Two hanging jaws carry a 100 kg framed screen at the end of a 2 m arm, where every kilogram counts. Measure down from the upper of two 25 mm guide rods, with x across the jaw. The rods are 95 mm apart; their flanged bushings are 40 mm across, with M5 screws on a 51 mm circle. Midway, an M6 screw joins a cylinder that pushes the jaw against the frame with up to 560 N. Two plastic pads, at x −8 and 28, have M5 threads at 536 and 602; the frame's 25 mm rail rests on them at 521. Three 10 mm pins hold the rail: two above it at x −4 and 24, one in its middle at x 10. From 1 to 3 mm under the rail a sensor's lever, 3 mm wide, passes through at x 10; the rail presses it down by 1.5 mm. Two M4 screws hold the sensor, at x 10, 536 and 556 down. A side bracket, with M6 screws 56 mm apart, needs several heights below 180. 120 a year, left and right.

Weight settles the material. In 6061-T6 the blade is about 2 kg; in steel it would be about 6 kg. I mill it from 20 mm flat bar, 72 mm wide and 649 mm long, tapering to 52 mm at the tip, where less bending remains.

If the frame takes the full 560 N at the rail, the blade bends by about 230 N m at the lower rod. Counting only the metal beside the bore, that is about 110 MPa, well inside what this alloy takes.

The upper bushing's seat is 40 mm. The lower is 40.5 mm, so its bushing settles on its rod before it is screwed down. Seven M6 holes at 28 mm pitch let the bracket sit at five heights. The pins get 10 mm press holes, the sensor's lever an 8 mm one, and its screws M4 threads; the third M4 hole, at 602, is spare. A 7 mm hole would stop the lever after about 1.2 mm of its 1.5 mm, and the rail would then stand on the lever instead of the pads; 8 mm leaves room for 1.7 mm.

Every hole goes right through, so the same piece serves the other side with its other face outward, and all 120 are made alike.

CAD program (FreeCAD, mm):

```python
"""Jaw blade. All its holes go through, so that one piece serves both sides.

It is drawn flat: y runs up the blade, from a zero 55 mm above the upper rod, and sizes named Z are heights along y.
"""

import math
import FreeCAD as App
import Part
from FreeCAD import Vector

CLEAR = {4: 4.5, 5: 5.5, 6: 6.6, 8: 9, 10: 11, 12: 13.5, 16: 17.5, 20: 22}
ROD_ZS = (-55, -150)
MID_Z = sum(ROD_ZS) / 2
BUSHING_D = 40
BUSHING_CIRCLE = 51
BUSHING_FLOAT = 0.5                                 # the lower bushings find their rod in wider seats before their screws are tightened
BLADE_T = 20
BLADE_W = 72
BLADE_TIP_W = 52
BLADE_TOP, BLADE_TAPER, BLADE_BOTTOM = -21, (-260, -572), -670
ROW_X, ROW_TOP, ROW_PITCH, ROW_COUNT = -10, -238, 28, 7
PAD_L = 96
PAD_XS = (-8, 28)
PAD_Z = -624
PAD_HOLES = 66
PAD_X, PAD_TOP = sum(PAD_XS) / 2, PAD_Z + PAD_L / 2
FRAME_RAIL = 25
RAIL_PLAY = 1
KEEPER_D = 10
KEEPER_GAP = 28
FEELER_HOLE = 8                                     # lets the sensor's lever, 3 mm wide, go down 1.7 mm; the rail presses it down by 1.5
FEELER_DOWN = 1
FEELER_HOLES = (15, 35)


def sin(degrees):
    return math.sin(math.radians(degrees))


def cos(degrees):
    return math.cos(math.radians(degrees))


def polar(radius, angle):
    return radius * cos(angle), radius * sin(angle)


def circle_of(diameter, count, start=0):
    return [polar(diameter / 2, start + 360 * k / count) for k in range(count)]


SIDES = (-1, 1)
RODS = [(0, z) for z in ROD_ZS]
BUSHING_SCREWS = [(x, y + z) for z in ROD_ZS for x, y in circle_of(BUSHING_CIRCLE, 4, 45)]
ROW = [(ROW_X, ROW_TOP - k * ROW_PITCH) for k in range(ROW_COUNT)]
PAD_SCREWS = [(x, PAD_Z + s * PAD_HOLES / 2) for x in PAD_XS for s in SIDES]
KEEPERS = [(PAD_X + s * KEEPER_GAP / 2, PAD_TOP + FRAME_RAIL + RAIL_PLAY + KEEPER_D / 2) for s in SIDES] + [(PAD_X, PAD_TOP + FRAME_RAIL / 2)]
FEELER_AT, FEELER_SCREWS = (PAD_X, PAD_TOP - FEELER_DOWN), [(PAD_X, PAD_TOP - down) for down in FEELER_HOLES]
BLADE_TAPS = FEELER_SCREWS + [(PAD_X, PAD_Z - PAD_HOLES / 2)]


def outline(points):
    return Part.Face(Part.makePolygon([Vector(x, y, 0) for x, y in points + points[:1]]))


def holes(spots, diameter):
    return [Part.makeCylinder(diameter / 2, BLADE_T + 2, Vector(x, y, -1)) for x, y in spots]


def at_an_end(edge):
    """Whether the edge is an upright one at the top or the bottom of the blade."""
    middle = edge.CenterOfMass
    return abs(middle.z - BLADE_T / 2) < 0.01 and min(abs(middle.y - BLADE_TOP), abs(middle.y - BLADE_BOTTOM)) < 0.01


front, back, tip = BLADE_W / 2, -BLADE_W / 2, BLADE_W / 2 - BLADE_TIP_W
side = outline([(back, BLADE_TOP), (back, BLADE_TAPER[0]), (tip, BLADE_TAPER[1]), (tip, BLADE_BOTTOM), (front, BLADE_BOTTOM), (front, BLADE_TOP)])
piece = side.extrude(Vector(0, 0, BLADE_T))
piece = piece.makeFillet(3, [e for e in piece.Edges if at_an_end(e)])
piece = piece.cut(
    holes(RODS[:1], BUSHING_D)
    + holes(RODS[1:], BUSHING_D + BUSHING_FLOAT)
    + holes([(0, MID_Z)], CLEAR[6])
    + holes(BUSHING_SCREWS, 5)
    + holes(ROW, 6)
    + holes(PAD_SCREWS, CLEAR[5])
    + holes(KEEPERS, KEEPER_D)
    + holes([FEELER_AT], FEELER_HOLE)
    + holes(BLADE_TAPS, 4)
)

result = piece
Part.show(result)
```
